Between a robot's elbow drive and its forearm we need a hollow corner that turns the load path by 90° and lets a bundle of four wires through. Datum: the elbow axis is z, and z = 0 is the drive housing's mouth. Your part lies mostly on the −z side.

The drive's Ø102.9 spigot reaches down to z = −13. It has sixteen radial M4 threads at z = −4, the first at 11.25°, and a 3 mm pin 46.5 mm out towards +x. A Ø126 rubber band rests on your shoulder at z = −8. The housing turns against your part; its mouth is Ø111 and free up to z = 9.

The forearm's axis runs along +x at z = −68. Its Ø80.9 spigot ends at x = 72.5, with twelve radial M4 threads at x = 81.5, the first at 15°, and a 4 mm pin 35 mm out towards −z. Its Ø99 band rests at x = 77.5. Each spigot carries a 1.5 mm O-ring round its end, which seals on your socket's floor.

Design for 200 Nm peak and splashes. 500 a year.

The two ends differ in size and stand at a right angle, so the outside is a bend of ellipses that shrinks from Ø126 to Ø99. Such a shape is slow to mill but simple to cast. I choose sand cast A356 with 4 mm walls. One core makes the hollow and is held at both ends.

Each end is machined as a socket, Ø103 and Ø81, with a flat floor for the spigot. Behind each floor stays a 7 mm ring, open in the middle at Ø84 and Ø62, which leaves the wires plenty of room.

The weakest place is the 3.5 mm lip round the forearm's spigot, where the screws pass. Its section modulus is 18.9 cm³. With a third taken off for twelve countersinks, 200 Nm gives about 16 MPa, which is low for this alloy.

Each band gets an unbroken groove at the lip's foot, to stand and seal in.

CAD program (build123d, mm):

```python
"""Elbow piece."""

from dataclasses import dataclass
from functools import cache
from build123d import *

WRIST_OFFSET = 174
CLEARANCE_HOLE = {2: 2.4, 2.5: 2.9, 3: 3.4, 4: 4.5, 5: 5.5, 6: 6.6, 8: 9}
SUNK_HEAD, SUNK_RIM = {2.5: (4.7, 2), 4: (7.5, 3.2)}, 0.2  # DIN 965: head, socket
LEAD_IN = 0.5
EDGE = 0.3
REAMING, REAMER_ROOM = 0.2, 0.6
WALL = 4  # of the castings


@dataclass(frozen=True)
class Coupling:
    """A spigot in a socket, clocked by a pin and drawn home by countersunk radial screws under a band. Radii, but screw, pin and cord are diameters; z = 0 lies one gap beyond the shoulder that the band rests on, the socket lies below."""

    skin: float
    gap: float
    rim: float  # the band's seat on a link
    lip: float
    socket: float
    passage: float
    floor: float
    screw: float
    screw_length: float
    screws: int
    pin: float
    pin_circle: float
    cord: float
    rebate: float  # for the O-ring

    @property
    def seat(self):
        return self.lip - SUNK_RIM

    @property
    def head(self):
        return SUNK_HEAD[self.screw][0]


LIP_END, SOCKET_RING, PIN_LENGTH, SINK_RUN_OUT = 2, 7, 8, 1
SCREW_DRAW = 0.15
BAND_FOOT, BAND_FOOT_DEPTH = 2.5, 2  # the unbroken groove that a band stands and seals in
LARGE_COUPLING = Coupling(76.5, 8, 74.5, 71, 67.5, 55.5, -13, 4, 12, 16, 4, 61.5, 1.5, 2.2)
ELBOW_COUPLING = Coupling(63, 8, 58.5, 55, 51.5, 42, -13, 4, 12, 16, 3, 46.5, 1.5, 2.2)
FOREARM_COUPLING = Coupling(49.5, 8, 47.5, 44, 40.5, 31, -13, 4, 12, 12, 4, 35, 1.5, 2.2)
SMALL_COUPLING = Coupling(44, 5, 42.8, 40, 37.5, 30.5, -8.5, 2.5, 8, 16, 2.5, 33.6, 1, 1.6)


@dataclass(frozen=True)
class Cap:
    seam: float  # above the middle of the T, on the axis
    seam_slant: float
    top: float
    top_slant: float
    dome: float
    edge: float
    wall: float
    screw_circle: float
    screws: int
    screw: float
    notch: float
    seats: tuple  # under the screws, above the middle of the T, from the stub's side to the far side
    pillars: tuple  # their lengths down to the casting's bosses
    bead: float  # half the width of the gasket's bead


@dataclass(frozen=True)
class Gear:
    """Hat-type strain wave gear with its crossed roller bearing. Radii and widths."""

    size: int
    ratio: int
    outer: float
    race: float
    ring: float
    cam: float
    pilot: float
    ring_width: float
    race_width: float
    flange_width: float
    cam_width: float
    roller: float
    fixed_circle: float
    fixed_screw: float
    fixed_length: float
    output_circle: float
    output_screw: float
    output_length: float
    grams: tuple  # rigid ring, flexible gear, wave generator, inner ring, outer ring


@dataclass(frozen=True)
class Motor:
    """Frameless 48 V motor. Radii and lengths."""

    stator: float
    bore: float
    stack: float
    winding: float
    torque: float
    peak: float
    amps: int  # rms, at the peak torque
    grams: tuple  # stator, rotor


@dataclass(frozen=True)
class Size:
    """One size of joint. z = 0 at the housing's mouth, +z toward the cap, +x toward the stub or link."""

    name: str
    barrel: float
    middle: float  # from the mouth to the axis of the stub
    blend: tuple  # in the crotch by the mouth, in the crotch by the cap, on the flank
    coupling: Coupling
    cap: Cap
    gear: Gear
    motor: Motor
    carrier: float  # from here on
    carrier_flange: float
    carrier_pin: tuple  # diameter, and distance from the axis
    plate_pin: float
    shoulder_width: float
    web: float
    tube: tuple  # bore, journal, outside as drawn by the tube mill
    shaft_bore: float
    front_bearing: tuple  # number, bore, outside, width
    rear_bearing: tuple
    tube_bearing: tuple
    shaft_seal: float
    tube_seal: float  # width
    cam_screw: float
    clutch: int  # N, the spring's force
    island: tuple  # inner radius and width of the raised face that cools the transistors
    plugs: tuple  # power toward the link, power toward the cable tube, motor
    tube_plug: float  # from the axis
    wire: float  # of the motor
    rated: float  # N m: motor x ratio x 0.74, or the gear's limit if that is lower
    peak: float
    speed: float

    @property
    def gear_end(self):
        return self.gear.ring_width + self.gear.race_width + self.gear.flange_width

    @property
    def shoulder(self):
        return self.gear_end + self.carrier_flange

    @property
    def stack_start(self):
        return self.shoulder + 1 + self.motor.winding

    @property
    def carrier_end(self):
        return self.stack_start + self.motor.stack + self.motor.winding + 2

    @property
    def pillar_circle(self):
        return (self.carrier + self.motor.stator) / 2

    @property
    def journal(self):
        return self.front_bearing[1] / 2

    @property
    def tail(self):
        return self.rear_bearing[1] / 2

    @property
    def shaft_start(self):
        return CAM_START + self.gear.cam_width - CAM_PILOT

    @property
    def cam_circle(self):
        return (self.journal + self.shaft_bore) / 2

    @property
    def rear_seat(self):
        return self.carrier_end + REAR_PLATE - self.rear_bearing[3]

    @property
    def hub(self):
        return self.tail + 3.5

    @property
    def pin_circle(self):
        return self.tail + 15

    @property
    def board(self):
        return self.carrier + 1

    @property
    def tight(self):
        return self.cap.screw_circle - BOSS < self.carrier + CORED

    @property
    def plate_top(self):
        return self.carrier_end + PLATE_START + PLATE


LARGE = Size(
    "Large", barrel=76.5, middle=86, blend=(9, 4, 30), coupling=LARGE_COUPLING,
    cap=Cap(61.5, 15, 92, 7, 6, 10, 2.5, 68, 6, 3, 9, (84, 77, 70), (10, 20, 30), 2.5),
    gear=Gear(32, 121, 71, 58, 55, 40, 59, 15, 23.4, 3.6, 12, 3.5, 66, 5, 45, 50, 5, 30, (480, 250, 340, 900, 970)),
    motor=Motor(52, 31.5, 34, 8, 3.5, 5, 24, (950, 300)),
    carrier=60, carrier_flange=8, carrier_pin=(3, 64), plate_pin=3, shoulder_width=12, web=8, tube=(9, 10, 11), shaft_bore=12.5,
    front_bearing=(6808, 40, 52, 7), rear_bearing=(6807, 35, 47, 7), tube_bearing=(6704, 20, 27, 4),
    shaft_seal=25, tube_seal=4, cam_screw=3, clutch=280, island=(41, 31), plugs=("XT60PW", "XT60PW", "MR30PW"), tube_plug=19, wire=2.2,
    rated=280, peak=430, speed=120)
MEDIUM = Size(
    "Medium", barrel=58.5, middle=60, blend=(6, 6, 26), coupling=ELBOW_COUPLING,
    cap=Cap(44.5, 20, 76, 4, 3, 9, 2.5, 51, 4, 3, 8, (68, 63), (15, 35), 2.5),
    gear=Gear(25, 101, 55, 44.5, 42.5, 30.5, 45, 12, 18.7, 3.3, 9, 2.5, 51, 4, 35, 38.5, 4, 25, (210, 120, 160, 390, 430)),
    motor=Motor(40, 24, 26, 6, 1.8, 2.7, 15, (480, 150)),
    carrier=46.5, carrier_flange=6, carrier_pin=(4, 50.7), plate_pin=3, shoulder_width=10, web=7, tube=(7.5, 8.5, 9), shaft_bore=9.5,
    front_bearing=(6806, 30, 42, 7), rear_bearing=(6805, 25, 37, 7), tube_bearing=(6703, 17, 23, 4),
    shaft_seal=20, tube_seal=3, cam_screw=2.5, clutch=170, island=(28, 31), plugs=("XT60PW", "XT30PW", "MR30PW"), tube_plug=13, wire=2,
    rated=134, peak=200, speed=150)
SMALL = Size(
    "Small", barrel=44, middle=56, blend=(8, 4, 20), coupling=SMALL_COUPLING,
    cap=Cap(28.5, 25, 63, 5, 2, 10, 2, 37.5, 4, 2.5, 6, (56, 52), (20, 40), 2),
    gear=Gear(17, 101, 40, 31.8, 30, 21, 32.5, 7.5, 16, 3, 7, 2, 37, 3, 30, 27, 3, 20, (75, 55, 60, 180, 200)),
    motor=Motor(27.5, 19, 20, 4.5, 0.65, 0.95, 8, (205, 65)),
    carrier=33.5, carrier_flange=4.5, carrier_pin=(3, 36.7), plate_pin=2.5, shoulder_width=8, web=6, tube=(6.5, 7.5, 8), shaft_bore=8.5,
    front_bearing=(6805, 25, 37, 7), rear_bearing=(6804, 20, 32, 7), tube_bearing=(6702, 15, 21, 4),
    shaft_seal=16.5, tube_seal=3, cam_screw=2, clutch=80, island=(22, 19), plugs=("XT30PW", "XT30PW", "Micro-Fit 3"), tube_plug=11.3, wire=1.6,
    rated=48, peak=70, speed=210)
LARGE_STUB, SMALL_STUB = 92, 55  # from the barrel's axis to the band
ELBOW_REACH, ELBOW_FULLNESS = 77.5, 0.55
ARM_PLANE = LARGE_STUB + LARGE_COUPLING.gap + LARGE.middle
FOREARM_PLANE = WRIST_OFFSET - SMALL_STUB - SMALL_COUPLING.gap - SMALL.middle
ELBOW_DROP = ARM_PLANE - MEDIUM.middle - FOREARM_PLANE
CORED, CAST_ROUND = 2, 2.5  # what a cored bore leaves for the cutter; inside corners
BOSS = 4.5
CAM_START = 1
CAM_PILOT = 1.5
REAR_PLATE = 3
PLATE_START = 25
PLATE = 5
DOWN = (Align.CENTER, Align.CENTER, Align.MAX)


def section(points):
    """Half a section in the XZ plane. A corner is (r, z), (r, z, chamfer) or (r, z, "R", radius)."""
    with BuildSketch(Plane.XZ) as sketch:
        with BuildLine():
            Polyline([p[:2] for p in points], close=True)
        make_face()
        for r, z, *edge in points:
            if edge:
                corner = sketch.vertices().sort_by_distance((r, z, 0))[0]
                fillet(corner, edge[1]) if edge[0] == "R" else chamfer(corner, edge[0])
    return sketch.sketch


def ring_section(inner, outer, low, high, edge=0):
    return section([(r, z, edge) if edge and r else (r, z) for r, z in ((inner, low), (outer, low), (outer, high), (inner, high))])


def ring(inner, outer, low, high):
    with BuildPart() as part:
        revolve(ring_section(inner, outer, low, high))
    return part.part


def hole(diameter, depth):
    Cylinder(diameter / 2, depth, align=DOWN, mode=Mode.SUBTRACT)


def reamed_hole(diameter, depth):
    hole(diameter, depth)
    hole(round(diameter, 1) - REAMING, depth + REAMER_ROOM)


def spaced(count, half=False):
    return [360 / count * (k + half / 2) for k in range(count)]


def radial(radius, z, angles):
    """Places on a cylinder that look outward."""
    return [Rot(Z=a) * Pos(radius, 0, z) * Rot(Y=90) for a in angles]


def countersunk(thread, depth):
    head = SUNK_HEAD[thread][0]
    hole(CLEARANCE_HOLE[thread], depth)
    with Locations((0, 0, SINK_RUN_OUT)):
        Cone(thread / 2, head / 2 + SINK_RUN_OUT, (head - thread) / 2 + SINK_RUN_OUT, align=DOWN, mode=Mode.SUBTRACT)


def coupling_screws(c, radius, drop=0):
    return radial(radius, -c.gap / 2 - drop, spaced(c.screws, half=True))


def socket_outline(c):
    """From the band's shoulder over the lip into the socket."""
    return [(c.lip, -c.gap), (c.lip, LIP_END, EDGE), (c.socket, LIP_END, LEAD_IN), (c.socket, c.floor), (c.passage, c.floor, EDGE)]


def socket_holes(c, at=Location()):
    add(at * ring(c.lip, c.lip + BAND_FOOT, -c.gap - BAND_FOOT_DEPTH, -c.gap), mode=Mode.SUBTRACT)
    with Locations([at * p for p in coupling_screws(c, c.seat, SCREW_DRAW)]):
        countersunk(c.screw, c.seat + 1 - c.socket)
    with Locations(at * Pos(c.pin_circle, 0, c.floor)):
        reamed_hole(c.pin + 0.03, PIN_LENGTH / 2 + 0.3)


ELBOW_END = Plane((ELBOW_REACH + FOREARM_COUPLING.gap, 0, -ELBOW_DROP), (0, 0, -1), (1, 0, 0)).location


def elbow_bend(wall=0):
    """Ellipses fanned round the crotch, from the socket on the elbow joint to the socket for the forearm."""
    a, b = ELBOW_COUPLING, FOREARM_COUPLING

    def rail(x, z, t, weight):
        shares = ((1 - t) ** 2, 2 * t * (1 - t) * weight, t * t)
        points = (Vector(x, 0, -a.gap), Vector(x, 0, z), Vector(ELBOW_REACH, 0, z))
        return sum((p * share for p, share in zip(points, shares)), Vector()) / sum(shares)

    sections = []
    for t in (k / 8 for k in range(9)):
        inner, outer = rail(a.skin, -ELBOW_DROP + b.skin, t, 0.7), rail(-a.skin, -ELBOW_DROP - b.skin, t, ELBOW_FULLNESS)
        across = (inner - outer).normalized()
        half = b.skin + (a.skin - b.skin) * (1 - t) ** 1.5
        plane = Plane((inner + outer) / 2, across, across.cross(Vector(0, 1, 0)))
        sections.append(Wire(Edge.make_ellipse((inner - outer).length / 2 - wall, half - wall, plane)))
    return Solid.make_loft(sections)


def elbow_skin(stock=0):
    with BuildPart() as skin:
        add(elbow_bend())
        for c, at in ((ELBOW_COUPLING, Location()), (FOREARM_COUPLING, ELBOW_END)):
            top = LIP_END + 1 + stock
            revolve(at * section([(0, -c.gap), (c.skin - 0.3, -c.gap), (c.rim + 1.5, 4 - c.gap), (c.rim + 1.5, top), (0, top)]), at.z_axis)
    return skin.part


def elbow_room(core_print=5):
    ends = ((ELBOW_COUPLING, Location()), (FOREARM_COUPLING, ELBOW_END))
    with BuildPart() as room:
        add(elbow_bend(WALL))
        for c, at in ends:
            split(bisect_by=Plane(at * Pos(0, 0, c.floor - SOCKET_RING)), keep=Keep.BOTTOM)
        fillet([e for face in room.faces().filter_by(GeomType.PLANE) for e in face.edges()], 2)
        for c, at in ends:
            bore, top = c.passage - CORED, LIP_END + core_print
            revolve(at * section([(0, c.floor - SOCKET_RING - 2), (bore, c.floor - SOCKET_RING - 2), (bore, c.floor + CORED), (c.socket - CORED, c.floor + CORED, "R", CAST_ROUND), (c.socket - CORED, top), (0, top)]), at.z_axis)
    return room.part


@cache
def make_elbow_piece():
    with BuildPart() as elbow:
        add(elbow_skin())
        add(elbow_room(), mode=Mode.SUBTRACT)
        for c, at in ((ELBOW_COUPLING, Location()), (FOREARM_COUPLING, ELBOW_END)):
            with BuildPart(mode=Mode.PRIVATE) as cut:
                back = c.floor - SOCKET_RING - 1
                revolve(section([(0, 10), (c.skin + 0.5, 10), (c.skin + 0.5, -c.gap), *socket_outline(c), (c.passage, back), (0, back)]))
            add(at * cut.part, mode=Mode.SUBTRACT)
            socket_holes(c, at)
    return elbow.part


result = make_elbow_piece()
```
